This part closes the front of a carrier's welded hull, from the floor's edge round to the deck's edge. It must keep out rain and mud.

Datum: hull centreline, front face (y = 0, rearward positive), underside (z = 0).

- It fits between side walls with inner faces at x = ±417 mm. Their outline is (190, 0), (100, 0), (0, 140), (0, 507), (170, 553), (197, 553) in y, z, with corners rounded to 6 mm. Floor and deck begin at the two ends.
- Front face: 8.5 mm holes for M6 weld nuts at 160 x 80 mm round z = 436, and at x = ±335 and ±405, z = 465. A 28 mm cable port at z = 375.
- Upper slope, measured up from its lower edge: ports at (0, 88), (±198, 88), (±368, 124); 5.5 mm nut holes at x = 0 and ±247, 31 and 145 up, and at x = ±148, 60 and 116 up.
- A 16 mm drain at y = 120.
- Towing: 1400 N on each of two brackets on the lower slope, beside the side walls.
- 60 a year, without special tools.

Five flat faces could be five plates, but that would put a weld on every outer corner of a wall that must stay tight. One sheet with four bends leaves only two seams across the hull, and both lie on flat metal: 90 mm behind the lower bend and 27 mm behind the upper one.

The sheet is S235, 3 mm thick, with an inner bend radius of 3 mm. The outside of each bend is then 6 mm and matches the side walls' corners. The blank is 834 mm wide and about 830 mm long, and an ordinary press brake folds it.

All holes are cut by laser in the flat blank, so they need no drilling on the slopes. They keep clear of the bends.

The tow brackets sit at the outer ends of the lower slope. Their pull therefore goes into the side walls' seams and hardly bends the middle of the sheet.

The model, in build123d:

```python
"""Front wall. Drawn in the hull's place, with y from the hull's middle and z from the ground: the brief's datum lies at y = -710, z = 195."""

import math
from build123d import *

HALF_WIDTH = 420
HALF_LENGTH = 710
FLOOR_Z = 195
KNUCKLE_Z = 335
DECK_Z = 748
CHAMFER_RUN = 100
FRONT_SLOPE, FRONT_RUN = 15, 170
SKIN_T, SKIN_R = 3, 3  # floor, end walls and deck frame, with their inner bend radius
SIDE_T = 3
FLOOR_HALF = 520  # the end walls wrap under the hull to this seam
DECK_Y = 38  # middle of the deck, where the lids meet
DECK_HALF = 551
DRAIN_HOLE = 16
END_DRAIN_Y = 590
INNER_HALF = HALF_WIDTH - SIDE_T
FRONT_BROW_Z = DECK_Z - FRONT_RUN * math.tan(math.radians(FRONT_SLOPE))
PLUG_HOLE = 28
FRONT_PLUG_Z = 570
MOUNT_W, MOUNT_H, MOUNT_RISE = 160, 80, 61  # four-hole pattern, and its middle above the plug
FRONT_SLOPE_PLUGS = [(-368, 124), (-198, 88), (0, 88), (198, 88), (368, 124)]
FRONT_SLOPE_HOLES = [(x, s) for x in (-247, 0, 247) for s in (31, 145)] + [(x, s) for x in (-148, 148) for s in (60, 116)]
WELD_NUT = {4: (5.5, 10, 9), 5: (9, 15, 8), 6: (8.5, 13, 12), 8: (10.5, 16, 14)}  # closed weld nuts: hole for the pilot, body, height
PAD_W = 100
PAD_Z = 699
PAD_HOLE_PITCH = 70
PAD_HOLE_DROP = 39
PAD_X = HALF_WIDTH - PAD_W / 2
FRONT_FACE = Plane((0, -HALF_LENGTH, 0), (1, 0, 0), (0, -1, 0))
FRONT_TOP = Plane(Pos(0, -HALF_LENGTH, FRONT_BROW_Z) * Rot(FRONT_SLOPE, 0, 0))
UNDERSIDE = Plane.XY.offset(FLOOR_Z)  # its z points into the hull


def grid(dx, dy, at=(0, 0)):
    """Corners of a rectangle of holes, or the two ends of a row."""
    return [(at[0] + x, at[1] + y) for x in sorted({-dx / 2, dx / 2}) for y in sorted({-dy / 2, dy / 2})]


FRONT_FACE_HOLES = grid(MOUNT_W, MOUNT_H, (0, FRONT_PLUG_Z + MOUNT_RISE)) + [
    p for way in (-1, 1) for p in grid(PAD_HOLE_PITCH, 0, (way * PAD_X, PAD_Z - PAD_HOLE_DROP))]
END_DRAINS = grid(0, 2 * END_DRAIN_Y)


def folded(path, thickness, radius, plane):
    """Section of a sheet folded along path, with the metal to the left of it and that inner radius at each fold."""
    points = [Vector(*p) for p in path]
    ways = [(b - a).normalized() for a, b in zip(points, points[1:])]
    lefts = [Vector(-way.Y, way.X) for way in ways]
    mitres = [lefts[0], *((a + b) / (1 + a.dot(b)) for a, b in zip(lefts, lefts[1:])), lefts[-1]]
    backs = [p + mitre * thickness for p, mitre in zip(points, mitres)]
    with BuildSketch(plane) as section:
        Polygon(*points, *backs[::-1], align=None)
        for k in range(1, len(points) - 1):
            outer, inner = (points[k], backs[k]) if ways[k - 1].cross(ways[k]).Z > 0 else (backs[k], points[k])
            fillet(section.vertices().sort_by_distance(outer)[0], radius + thickness)
            fillet(section.vertices().sort_by_distance(inner)[0], radius)
    return section.sketch


def circles(points, diameter, plane=Plane.XY):
    with BuildSketch(plane) as holes:
        with Locations(*points):
            Circle(diameter / 2)
    return holes.sketch


def end_wall_path(way, brow_z, run):
    """From the floor's seam round one end of the hull to the deck frame's seam."""
    return [(way * FLOOR_HALF, FLOOR_Z), (way * (HALF_LENGTH - CHAMFER_RUN), FLOOR_Z), (way * HALF_LENGTH, KNUCKLE_Z),
            (way * HALF_LENGTH, brow_z), (way * (HALF_LENGTH - run), DECK_Z), (DECK_Y + way * DECK_HALF, DECK_Z)]


with BuildPart() as wall:
    extrude(folded(end_wall_path(-1, FRONT_BROW_Z, FRONT_RUN)[::-1], SKIN_T, SKIN_R, Plane.YZ), amount=INNER_HALF, both=True)
    extrude(circles([(0, FRONT_PLUG_Z)], PLUG_HOLE, FRONT_FACE), amount=-SKIN_T, mode=Mode.SUBTRACT)
    extrude(circles(FRONT_FACE_HOLES, WELD_NUT[6][0], FRONT_FACE), amount=-SKIN_T, mode=Mode.SUBTRACT)
    extrude(circles(FRONT_SLOPE_PLUGS, PLUG_HOLE, FRONT_TOP), amount=-SKIN_T, mode=Mode.SUBTRACT)
    extrude(circles(FRONT_SLOPE_HOLES, WELD_NUT[4][0], FRONT_TOP), amount=-SKIN_T, mode=Mode.SUBTRACT)
    extrude(circles(END_DRAINS[:1], DRAIN_HOLE, UNDERSIDE), amount=SKIN_T, mode=Mode.SUBTRACT)

result = wall.part
```
